Please design the mount for the robot's two drive motors inside the sealed, dry motor box. One design must fit left and right.

Datum is the centre of the gearbox's front face, with the shaft pointing outward. The gearbox is 37 mm across, with a 12 mm pilot 2 mm high and four M3 threads on a 31 mm circle, at 45° to the box's axes. The box offers two screw bosses, 8 mm across, for 3.5 mm screws. Their ends lie in a plane 27 mm from the shaft axis and parallel to it, 24 mm to either side of the axis and 8.5 mm behind the gearbox's face. The screws go in from the motor's side.

Outward, the box's wall is 5.4 mm from the gearbox's face level with the shaft axis, screw heads included; its 1° draft brings it to 4.9 mm level with the bosses' ends. Opposite the bosses, the box's flat cover lies 22 mm from the shaft axis. Stall torque is 1.2 N m. The shaft runs in a ball bearing in the box's wall, 20 mm from the gearbox's face, and beyond it carries a spur pinion of 30 mm pitch diameter, its middle 41.5 mm from that face. 40,000 a year.

An angle of 2 mm sheet does this: one leg on the gearbox, one on the bosses. With the M3 heads it takes 4.4 mm in front of the gearbox, where the leaning wall leaves 5.1 mm at the heads nearest the bosses. At 40,000 a year a progressive die makes it complete, holes and bend included. The box is dry, so galvanised steel is enough and costs less than stainless.

The upright leg is 58 mm wide. A 12.2 mm hole centres the gearbox on its pilot, and four 3.3 mm holes take the M3 screws. The leg ends 17 mm from the axis on the cover's side, 5 mm short of the cover.

The foot turns back over the gearbox for 13.5 mm, with its outer face 27 mm from the axis. Its two 4 mm holes are 48 mm apart, so the stall torque's couple puts 25 N on each screw. The pinion adds more: its tooth force, 1.2 N m / 15 mm / cos 20° = 85 N, levers over the bearing and loads the gearbox's face with 85 × 21.5 / 20 = 91 N. Pulling away from the bosses, this pries the foot about their rear edge, 4 mm behind the screws: 91 × 12.5 / 4 / 2 = 142 N a screw. Sideways it gives 91 × 27 / 48 = 51 N. Even all three together stay under 220 N, well within what a 3.5 mm screw holds 8 mm deep in a plastic boss. The bend is 2 mm inside. The part is symmetrical, so it fits both sides.

The part in build123d (millimetres):

```python
"""Motor bracket. From the gearbox's face, z along its shaft; the foot lies toward +y."""

import math
from build123d import *

CLEAR_D = 4
DRIVE_W = -135
MOTOR_U = 90.5
BRACKET_T, FOOT_U, FOOT_V, FOOT_W = 2, 82, 24, -108
Y = Vector(0, 1, 0)
Z = Vector(0, 0, 1)
SIDES = (-1, 1)
CUT = Mode.SUBTRACT


def polar(r, degrees):
    return r * math.cos(math.radians(degrees)), r * math.sin(math.radians(degrees))


def rod(at, way, d, length):
    return Solid.make_cylinder(d / 2, length, Plane(at, z_dir=way))


BRACKET_HOLES = [(0, 0, 12.2)] + [(*polar(15.5, 45 + 90 * k), 3.3) for k in range(4)]  # for a 37 mm gearbox: M3 on 31
BRACKET_HALF, BRACKET_DROP, BRACKET_REACH, BRACKET_FOOT = FOOT_V + 5, FOOT_W - DRIVE_W, 17, MOTOR_U - FOOT_U + 5

t, drop = BRACKET_T, BRACKET_DROP
with BuildPart() as bracket:
    with BuildSketch(Plane.YZ) as section:
        Polygon((-BRACKET_REACH, 0), (drop - t, 0), (drop - t, -BRACKET_FOOT), (drop, -BRACKET_FOOT), (drop, t), (-BRACKET_REACH, t), align=None)
        fillet(section.vertices().sort_by_distance((drop - t, 0))[0], t)
        fillet(section.vertices().sort_by_distance((drop, t))[0], 2 * t)
    extrude(amount=BRACKET_HALF, both=True)
    add([rod((x, y, 0), Z, d, t) for x, y, d in BRACKET_HOLES] + [rod((side * FOOT_V, drop, FOOT_U - MOTOR_U), -Y, CLEAR_D, t) for side in SIDES], mode=CUT)

result = bracket.part
```
